A drone's camera mount hangs on soft springs at four corners, and this part sets their squeeze and keeps them in line. At each corner a fixed plate 1.2 mm thick has a 14 mm hole. One tubular spring is bonded on the plate and one under it, each 25 mm outside, 10 mm in the bore and 25 mm high when free; both must be squeezed to 21 mm between the plate and an outer washer. An M4 bolt runs through everything along the hole's axis and clamps the two washers together. The bolt and washers carry 175 N in a hard landing, have 16 mm of travel downward, and may sway sideways without touching the plate. The yearly number is 400.

The bolt needs something solid to clamp, or its tightness would decide the springs' squeeze. A sleeve of 21 + 1.2 + 21 = 43.2 mm fixes it at 4 mm a spring.

The ends are 9.8 mm across, which guides the springs' 10 mm bores. Each end is 10 mm long including its taper, so it still holds its spring when that is pressed short. On the way down the lower spring goes slack after 4 mm, and after 14 mm the lower end leaves it, by 2 mm at full travel. The spring stays bonded to the plate with the waist in its bore, so the taper leads the end back in. Between them the sleeve narrows to 6 mm, which leaves 4 mm all round in the plate's hole for sway. The tapers have no square shoulder to catch on the plate when an end sinks into the hole.

With a 4.2 mm bore for the bolt, the waist's wall is 0.9 mm and its area 14.4 mm². A bolt tension of 2 kN puts 139 MPa on it, about half the yield of 6061-T6, so the bolt must be tightened to a set torque.

It is turned from bar and drilled from both ends, as the bore is ten diameters long.

CAD program (build123d, mm):

```python
"""Damper sleeve. The payload bolt clamps it solid, so that each of its two springs is nipped by 4. Its ends keep them in line, but the lower one leaves its slack spring for the last 2 of the 16 of travel, and its taper leads it back. Its waist swings free in the plate."""

from build123d import *

PLATE_T = 1.2
DAMPER_BORE = 10
DAMPER_H = 21
DAMPER_SLEEVE_D, DAMPER_SLEEVE_END, DAMPER_WAIST, DAMPER_SLEEVE_BORE = DAMPER_BORE - 0.2, 10, 6, 4.2

length, step = PLATE_T + 2 * DAMPER_H, (DAMPER_SLEEVE_D - DAMPER_WAIST) / 2
half = [(DAMPER_SLEEVE_BORE / 2, 0), (DAMPER_SLEEVE_D / 2, 0), (DAMPER_SLEEVE_D / 2, DAMPER_SLEEVE_END - step), (DAMPER_WAIST / 2, DAMPER_SLEEVE_END)]
with BuildPart() as sleeve:
    with BuildSketch(Plane.XZ):
        Polygon(*half, *[(r, length - z) for r, z in reversed(half)], align=None)
    revolve(axis=Axis.Z)

result = sleeve.part
```
